- Toothed belt pulley for two hollow shafts in a robot arm. Each is driven from a 22-tooth pulley and must turn slower by 22:30.
- Belt: HTD 8M, 20 mm wide, endless. It is hung on the small pulley, which has flanges, and then pushed sideways on to this one.
- Shaft: 35 mm with a light press fit, and a low parallel key 6 × 4 × 20 mm that stands 1.5 mm proud.
- Length free on the shaft: 24 mm.
- Nothing else holds the pulley along the shaft. The clamping part must stay below the belt.
- Torque 27 Nm rated, 82 Nm peak, in both directions, at up to 2,400 rpm.
- Dry, closed room, up to 50 °C outside.
- Two per robot: 1,200 a year.

Thirty teeth give the ratio, and an outside diameter of 75.0 mm. The belt has to slide on from the side, so there are no flanges; the small pulley's flanges guide it. The full 24 mm of width leaves 2 mm beside the belt on each side.

The key sets the material. 27.3 Nm at 17.5 mm radius is 1.56 kN on 14 × 1.5 mm of flank, or 74 MPa. Peaks reach three times that, which comes close to the yield point of aluminium. C45 has more in hand.

The blank is turned and bored, then the grooves are milled 3.6 mm deep and the keyway is cut. Over 14 mm of steel remains between keyway and groove root, so no hub is needed.

An M6 set screw holds the pulley along the shaft. Its thread starts in the bottom of a groove, opposite the key, where a short screw disappears under the belt. Both bore edges are chamfered 0.5 mm for pressing on.

The model, in build123d:

```python
"""Pulley 35."""

import math
from collections import namedtuple
from build123d import *

def facing(origin, axis, across=None):
    """A plane at origin whose normal is axis."""
    return Plane(origin, x_dir=across or ((0, 1, 0) if abs(axis[0]) > 0.9 else (1, 0, 0)), z_dir=axis)


def polar(radius, angle, centre=(0, 0)):
    return centre[0] + radius * math.cos(math.radians(angle)), centre[1] + radius * math.sin(math.radians(angle))


def box(u0, u1, v0, v1, *radius):
    """The corners of a rectangle."""
    return [(u0, v0, *radius), (u1, v0, *radius), (u1, v1, *radius), (u0, v1, *radius)]


Z = (0, 0, 1)
PITCH = {3: 0.5, 4: 0.7, 6: 1, 8: 1.25, 10: 1.5, 12: 1.75, 14: 2, 16: 2, 24: 3}
Hole = namedtuple("Hole", "on d depth thread flat reamed", defaults=(0, False, False))  # on: its mouth, facing out; thread: depth tapped


def thread(on, size, depth):
    return Hole(on, size, depth + 2 * PITCH[size], depth)


def reaming(hole):
    return 0 if not hole.reamed else 0.2 if hole.d <= 13 else 0.5


BELT_PITCH = 8
CORD_HEIGHT = 0.686
GROOVE_DEPTH, GROOVE_R, GROOVE_FLANK, TIP_R = 3.6, 2.63, 7, 1
SMALL_Z = 22
LARGE_Z = 30
PULLEY_W = 24
SMALL_R, LARGE_R = (round(teeth * BELT_PITCH / math.tau - CORD_HEIGHT, 2) for teeth in (SMALL_Z, LARGE_Z))
SHAFT_D = 20
INNER_TUBE = (35, 25)
OUTER_TUBE = (50, 39)
HUB_SCREW = 6
Key = namedtuple("Key", "name h seat way")
KEY_W = 6
KEY = Key("Key", 6, 3.5, 2.8)
LOW_KEY = Key("Low key", 4, 2.5, 1.7)


def outline(corners):
    """A closed wire through corners (u, v), or (u, v, radius) where they are rounded."""
    points, runs = [Vector(*c[:2]) for c in corners], []
    for k, (corner, p) in enumerate(zip(corners, points)):
        if len(corner) < 3:
            runs.append([p])
            continue
        a, b = (points[k - 1] - p).normalized(), (points[(k + 1) % len(points)] - p).normalized()
        half = math.acos(a.dot(b)) / 2
        leg, sag = corner[2] / math.tan(half), corner[2] / math.sin(half) - corner[2]
        runs.append([p + a * leg, p + (a + b).normalized() * sag, p + b * leg])
    edges = []
    for run, after in zip(runs, runs[1:] + runs[:1]):
        if len(run) == 3:
            edges.append(Edge.make_three_point_arc(*run))
        if (after[0] - run[-1]).length > 1e-6:
            edges.append(Edge.make_line(run[-1], after[0]))
    return Wire(edges)


def slab(corners, low, high, on=Plane.XY, mode=Mode.ADD):
    """Extrudes an outline from low to high along the plane's normal."""
    return extrude(on.offset(low) * Face(outline(corners)), high - low, dir=on.z_dir, mode=mode)


def turned(profile, on=Plane.XY, mode=Mode.ADD):
    """Revolves a profile (radius, height) about the plane's normal."""
    return revolve(on * (Plane.XZ * Face(outline(profile))), Axis(on.origin, on.z_dir), mode=mode)


def post(on, radius, low, high, mode=Mode.ADD):
    return turned(box(0, radius, low, high), on, mode)


def drilled(holes):
    tools = []
    for h in holes:
        r = (h.d - PITCH[h.d] if h.thread else h.d - reaming(h)) / 2
        mouth = [(h.d / 2, 0.5), *([(h.d / 2, -h.thread), (r, -h.thread)] if h.thread else [(h.d / 2, -h.depth)] if h.reamed else [])]
        profile = [(0, 0.5), *mouth, (r, -h.depth), (0, -h.depth - (0 if h.flat else 0.6 * r))]
        tools.append(h.on * Solid.revolve(Plane.XZ * Face(outline(profile)), 360, Axis.Z))
    add(tools, mode=Mode.SUBTRACT)


def key_of(d):
    return LOW_KEY if d in (INNER_TUBE[0], OUTER_TUBE[0]) else KEY


def keyway(d, low, high, width=KEY_W, twin=False):
    reach = d / 2 + key_of(d).way
    slab(box(-reach if twin else 0, reach, -width / 2, width / 2), low, high, mode=Mode.SUBTRACT)


def mirrored(half):
    return half + [(u, -v, *radius) for u, v, *radius in reversed(half)]


MID_PULLEY = PULLEY_W / 2


def hub_lock(bore, radius, z, angle=90):
    return thread(facing((*polar(radius, angle), z), (*polar(1, angle), 0), Z), HUB_SCREW, radius - bore / 2 + 3)


def pulley_lock(bore):
    """It lies in a groove: opposite the key, or between the two keys."""
    return hub_lock(bore, LARGE_R, MID_PULLEY, 360 / LARGE_Z * (8 if bore == SHAFT_D else LARGE_Z / 2))


def belt_groove(radius):
    """The corners of the groove on +x: its round root, two flanks, and the rounded tips of the teeth beside it."""
    lean = math.radians(GROOVE_FLANK)
    apex = radius - GROOVE_DEPTH + GROOVE_R - GROOVE_R / math.sin(lean)
    tip = radius - 0.4, (radius - 0.4 - apex) * math.tan(lean)
    clear_of = polar(1, 75, tip)
    return [(apex, 0, GROOVE_R), *mirrored([(*tip, TIP_R), clear_of, (radius + 8, clear_of[1])])]


def grooved_rim(radius, teeth):
    post(Plane.XY, radius, 0, PULLEY_W)
    with BuildSketch() as grooves:
        with PolarLocations(0, teeth):
            add(Face(outline(belt_groove(radius))))
    extrude(grooves.sketch, PULLEY_W, dir=Z, mode=Mode.SUBTRACT)


bore = INNER_TUBE[0]

with BuildPart() as pulley:
    grooved_rim(LARGE_R, LARGE_Z)
    turned([(0, 0), (bore / 2 + 0.5, 0), (bore / 2, 0.5), (bore / 2, PULLEY_W - 0.5), (bore / 2 + 0.5, PULLEY_W), (0, PULLEY_W)], mode=Mode.SUBTRACT)
    keyway(bore, 0, PULLEY_W, twin=bore == SHAFT_D)
    drilled([pulley_lock(bore)])

result = pulley.part
```
